Background: three spacers hold a brake's fixed plate at the right distance from its magnet body, and keep the armature between them from turning.

Each one has an M6 screw through it, tightened to about 9 kN. Between magnet body and plate lie the armature (9.6 mm), the lined disc (8 mm) and a gap of 0.2 mm. A pack of shims, 0.3 mm thick when new, shares the spacer's length and is thinned as the linings wear. The armature slides along the spacers in notches 10.5 mm wide and pushes sideways with about 255 N on each. The place is dry and hot, near 100 C. All three must be equally long, or the gap is uneven. 6,000 a year.

Armature, disc and gap add up to 17.8 mm. Less the 0.3 mm of shims, the sleeve is 17.5 mm long, and that is the one size that has to be accurate, so the ends are faced to length.

The outside is 10 mm, a stock size of bright bar. It needs no turning, is smooth enough for the armature to slide on, and has 0.5 mm of play in the notch. The bore is 6.2 mm, close round the screw, so the three sleeves sit where the screws put them.

Clamping decides whether the wall is enough. With 0.3 mm chamfers the end faces reach out to 9.4 mm, and the screw hole in the magnet body is 6.6 mm wide. The sleeve bears there on the ring between, 35 mm², and 9 kN gives 256 MPa. Cold-drawn 11SMnPb30 yields at about 400 MPa. It also drills and parts off quickly, which is most of the work in this piece. The chamfers keep the burrs of the outer edges out of the shimmed joint. The bore has a 0.2 mm chamfer at both ends for the same reason: a sharp edge there can carry a burr, and one of 0.05 mm would hold the joint open and widen the 0.2 mm gap at that sleeve by a quarter. These chamfers open the bore to 6.6 mm, just as wide as the screw hole, so the sleeve still bears on 35 mm² at either end.

The part in CadQuery (millimetres):

```python
"""Brake sleeve."""

import cadquery as cq

BRAKE_L = 40
BRAKE_SEAT = 452
BRAKE_GAP = 0.2
ARMATURE_T = 9.6
DISC_T = 8
BRAKE_Z = BRAKE_SEAT - BRAKE_L
ARMATURE_Z = BRAKE_Z - BRAKE_GAP - ARMATURE_T
DISC_Z = ARMATURE_Z - DISC_T
SLEEVE_D, SHIM_T = 10, 0.3
SLEEVE_L = BRAKE_Z - DISC_Z - SHIM_T

SLEEVE_BORE = 6.2

sleeve = (
    cq.Workplane("XY")
    .circle(SLEEVE_D / 2)
    .circle(SLEEVE_BORE / 2)
    .extrude(SLEEVE_L)
    .edges(cq.selectors.RadiusNthSelector(-1))
    .chamfer(0.3)
    .edges(cq.selectors.RadiusNthSelector(0))
    .chamfer(0.2)  # opens the bore to 6.6, as wide as the screw hole
)

result = sleeve
```
